Please design the small gear that turns a robot wheel's steering. It sits on a gear motor that hangs its shaft downward; measure everything down from the motor's face.

The shaft is 8 mm, ends at 26 mm, and has a flat 1 mm deep from 6 to 26 mm. The driven gear has 63 teeth of module 1 with a 20 degree pressure angle, lies between 17 and 27 mm, and its axis is 42 mm away. The wheel must steer at 120 degrees a second while the motor runs at 60 rpm. The motor gives 2 N m, 4 N m at peak, in both directions.

The motor's flange leaves a 17 mm bore down to 11 mm. Motor and pinion must come out together upward through a 24 mm hole in the housing. The greased chamber's floor is at 29 mm. Backlash should be small, since the wheel's angle is measured at the motor. Yearly need: 240.

60 rpm is 360 degrees a second, so the ratio is 3 and the pinion has 21 teeth. With 63 on the gear, that also gives the 42 mm between axes. Its tip diameter is 23 mm, which passes the 24 mm hole.

At 4 N m the teeth carry 4 / 0.0105 = 381 N. Over the gear's 10 mm face, with a form factor of 0.33, that bends the roots at about 115 MPa, which suits plain C45. I turn and ream the blank, hob the teeth 0.08 mm thin for backlash, and blacken it.

The teeth are 11 mm wide, half a millimetre more than the gear at each end, so small errors in height don't cost contact. Above them stands a 16 mm hub, 8.5 mm long. It fits the flange's bore and is thinner than the 18.5 mm root circle, so the hob runs out over it. One M4 set screw in the hub, 13.5 mm below the motor's face, bears on the shaft's flat.

The model, in CadQuery:

```python
"""Steering pinion, about the motor shaft's axis. z points up, and the motor's face is at z = 222."""

from math import acos, cos, pi, radians, sin, tan
import cadquery as cq

MODULE = 1
PINION_TEETH = 21
BACKLASH = 0.08
PINION_Z, PINION_TOP = (194.5, 205.5), 214
PINION_HUB = 16
MOTOR_SHAFT = 8
SET_SCREW_Z = 208.5


def spur_outline(wp, teeth, module=MODULE, backlash=BACKLASH):
    """Involute teeth of 20 degrees, the first on +x, drawn on a workplane."""
    pitch, pressure = module * teeth / 2, radians(20)
    base, root, tip = pitch * cos(pressure), pitch - 1.25 * module, pitch + module
    involute = lambda a: tan(a) - a
    half = lambda r: (pi * module / 2 - backlash) / (2 * pitch) + involute(pressure) - involute(acos(min(base / r, 1)))
    at = lambda r, a: (r * cos(a), r * sin(a))
    low = max(base, root)
    mid = (low + tip) / 2
    step = 2 * pi / teeth
    wp = wp.moveTo(*at(root, -half(low)))
    for k in range(teeth):
        a = k * step
        if low > root:
            wp = wp.lineTo(*at(low, a - half(low)))
        wp = (
            wp.threePointArc(at(mid, a - half(mid)), at(tip, a - half(tip)))
            .threePointArc(at(tip, a), at(tip, a + half(tip)))
            .threePointArc(at(mid, a + half(mid)), at(low, a + half(low)))
        )
        if low > root:
            wp = wp.lineTo(*at(root, a + half(low)))
        wp = wp.threePointArc(at(root, a + step / 2), at(root, a + step - half(low)))
    return wp.close()


def make_steering_pinion():
    teeth = spur_outline(cq.Workplane("XY", origin=(0, 0, PINION_Z[0])), PINION_TEETH).extrude(
        PINION_Z[1] - PINION_Z[0]
    )
    hub = (
        cq.Workplane("XY", origin=(0, 0, PINION_Z[1]))
        .circle(PINION_HUB / 2)
        .extrude(PINION_TOP - PINION_Z[1])
    )
    bore = (
        cq.Workplane("XY", origin=(0, 0, PINION_Z[0]))
        .circle(MOTOR_SHAFT / 2)
        .extrude(PINION_TOP - PINION_Z[0])
    )
    set_screw = cq.Workplane("YZ", origin=(0, 0, SET_SCREW_Z)).circle(4 / 2).extrude(PINION_HUB / 2)
    return teeth.union(hub).cut(bore).cut(set_screw)


result = make_steering_pinion()
```
